- Front skin of a centrifuge's keypad. It covers five key switches, frames the display, and keeps spills and 70 % ethanol off both.
- Datum: middle of the keypad's top line, x across, y up the slope.
- It lies on a flat plastic plate whose top edge is at y = 1 mm. The recess walls stand 109 mm apart at y = 0 and 104.4 mm at y = -77.5. Below, a ledge curves from y = -85 in the middle to -80 at x = ±50.
- A clear pane, 57 × 44 mm, lies flush in the plate, centred at (0, -26.5), over a 52 × 39 mm opening.
- Switch stems, 3.5 mm thick, end 0.3 mm above the plate at (39, -21), (-22.5, -66), (0, -57.5), (0, -74.5) and (22.5, -66). Each switch needs 1 N and 0.3 mm.
- A key should switch at about 5 N or less.
- Yearly need: 4,000.

A closed film keeps liquid out, so the keys are raised in the sheet itself and nothing is cut open above the switches. The material is PET, 0.26 mm thick. Bending stiffness grows with the cube of thickness, so a thin sheet keeps the keys soft. The key force is still to be tested.

Each key is formed hot and rises 0.5 mm. Its underside then stands 0.2 mm above the stem, so the film never holds a switch down. Pressing the key flat uses up that 0.2 mm and gives the switch its 0.3 mm. The key's top is 12 mm across and its foot 13 mm, which makes a 45° flank that forms easily.

Window and outline are die-cut afterwards. The window is 51 × 38 mm, so the film laps the pane by 3 mm all round and hides the edge of the plate's opening. Adhesive holds the film. At the narrowest place, below the lowest key, 3 mm of flat film remains to stick down.

CAD program (OpenSCAD, mm):

```openscad
// Keypad film.

$fn = 96;

FILM_TOP = 54;
FILM_FOOT = 50.5;
FILM_SIDE = -77.5;
FILM_LOW = -84;
FILM_T = 0.26;
WINDOW = [51, 38];
WINDOW_AT = [0, -26.5];
KEYS = [[39, -21], [-22.5, -66], [0, -57.5], [0, -74.5], [22.5, -66]];  // lid, select, up, down, start
KEY_D = 12;
KEY_RISE = 0.5;

FOOT_FILLET = 5;
WINDOW_R = 1;
eps = 0.01;

// Trapezoid with a bowed foot; only the two foot corners are rounded.
module keypad_outline(top) {
    sag = FILM_SIDE - FILM_LOW;
    bow_r = (FILM_FOOT * FILM_FOOT + sag * sag) / (2 * sag);
    bow_a = asin(FILM_FOOT / bow_r);
    steps = 96;
    bow = [for (i = [0 : steps])
        let (a = bow_a * (2 * i / steps - 1))
        [bow_r * sin(a), FILM_LOW + bow_r * (1 - cos(a))]];

    hull() {
        offset(r = FOOT_FILLET) offset(delta = -FOOT_FILLET)
            polygon(concat(bow, [[FILM_TOP, top], [-FILM_TOP, top]]));
        // keeps the top corners sharp
        polygon([[-FILM_TOP, top], [0, top - 10], [FILM_TOP, top]]);
    }
}

module window() {
    translate(WINDOW_AT)
        offset(r = WINDOW_R)
            square([WINDOW[0] - 2 * WINDOW_R, WINDOW[1] - 2 * WINDOW_R], center = true);
}

// 45 degree cone frustum standing on z = 0, run on below it by eps.
module key_dome() {
    r = KEY_D / 2;
    translate([0, 0, -eps])
        cylinder(h = KEY_RISE + eps, r1 = r + KEY_RISE + eps, r2 = r);
}

difference() {
    union() {
        linear_extrude(FILM_T)
            difference() {
                keypad_outline(0);
                window();
            }
        for (p = KEYS)
            translate([p[0], p[1], FILM_T]) key_dome();
    }
    for (p = KEYS)
        translate(p) key_dome();
}
```
